One housing sits at each end of a balancer's swing arm, a 75 x 50 mm steel tube with a 4 mm wall. Both are the same piece, one turned over, so 80 a year.

Inside are two tapered roller bearings, 45 x 75 x 20, back to back on a spindle. With zero at the outer face of the first inner ring, the outer rings must be backed up at 20 and at 102, and the second inner ring ends at 122. A spacer 52 mm in diameter runs between them.

A cap, 90 across with a 74.8 spigot, closes the far end. Its six M3 screws are on an 82.5 circle and reach 8 mm into the housing. At one joint a brake flange with a 90.4 hole goes round the near end.

Each bearing takes up to 7 kN. The tube joins the side over its full 75 mm height.

The housing is a thick S355 ring, because it has to be welded to the arm and still hold two bearings in line. It is turned from tube, and both seats are finished after welding, since the weld pulls them out of round.

Length is 126: the 122 stack with 2 of cover at each end. Each seat is 22 deep and 0.02 under 75 for a press fit. Between them the bore drops to 67, which gives each outer ring a shoulder 4 high and clears the 52 spacer.

The outside is 90, to suit cap and flange. That leaves a 7.5 wall over the bearings, with the M3 threads in its middle and 2.25 of metal on either side of them. The threads are 10 deep for 8 of screw. Mouths are chamfered 0.8 so that the rings start straight.

CAD program (build123d, mm):

```python
"""Joint housing. z = 0 is its near end, 2 outside the outer face of the first inner ring; the cap goes on at z = 126."""

from math import radians, tan
from build123d import *

PITCH = {3: 0.5, 4: 0.7, 5: 0.8, 6: 1, 8: 1.25, 10: 1.5, 12: 1.75, 16: 2}
TAP_DRILL = {3: 2.5, 4: 3.3, 5: 4.2, 6: 5, 8: 6.8, 10: 8.5, 12: 10.2, 16: 14.5}
RING_PRESS = 0.02
M3_DEPTH = 10
SETTING_SHIM = 1  # between spacer and cone: a pack of 0.9 to 1.75, chosen to leave under 0.05 of end play; only the cone comes off to change it
JOINT_BEARING = (45, 75, 20, 20, 15.5)
HOUSING_D = 90
CAP_PCD = 82.5
CAP_SCREWS = 6
HOUSING_BORE = 67
BEARING_SUNK = 2
JOINT_SPACER = 81
JOINT_STACK = 2 * JOINT_BEARING[2] + JOINT_SPACER + SETTING_SHIM
HOUSING_L = JOINT_STACK + 2 * BEARING_SUNK


def half_section(*corners, rounded=()):
    """Half the section of a turned piece, through (diameter, z); a third number chamfers that corner. rounded: (diameter, z, radius)."""
    with BuildSketch(Plane.XZ) as section:
        with BuildLine():
            Polyline([(d / 2, z) for d, z, *_ in corners], close=True)
        make_face()
        for d, z, *size in corners:
            if size:
                chamfer(section.vertices().sort_by_distance((d / 2, z, 0))[0], size[0])
        for d, z, radius in rounded:
            fillet(section.vertices().sort_by_distance((d / 2, z, 0))[0], radius)
    return section.sketch


def drill_depth(size, depth):
    """A blind thread is drilled three pitches deeper, rounded to a whole millimetre: 2 for M3."""
    return depth + round(3 * PITCH[size])


def tapped(size, depth):
    """Cutter for a blind tapped hole that goes down from z = 0."""
    core, deep = TAP_DRILL[size], drill_depth(size, depth)
    with BuildPart() as cutter:
        revolve(half_section((0, 0), (size, 0), (size, -depth), (core, -depth), (core, -deep), (0, -deep - core / 2 / tan(radians(59)))), Axis.Z)
    return cutter.part


def seats(outside, bore, length, first, second):
    """The corners of a housing's bore, from its far end back: a seat and a shoulder for each outer ring."""
    seat = outside - RING_PRESS
    return [(seat, length, 0.8), (seat, length - second), (bore, length - second), (bore, first), (seat, first), (seat, 0, 0.8)]


deep = BEARING_SUNK + JOINT_BEARING[2]
with BuildPart() as housing:
    revolve(half_section((HOUSING_D, 0, 1), (HOUSING_D, HOUSING_L, 0.5), *seats(JOINT_BEARING[1], HOUSING_BORE, HOUSING_L, deep, deep)), Axis.Z)
    with Locations((0, 0, HOUSING_L)), PolarLocations(CAP_PCD / 2, CAP_SCREWS):
        add(tapped(3, M3_DEPTH), mode=Mode.SUBTRACT)

result = housing.part
```
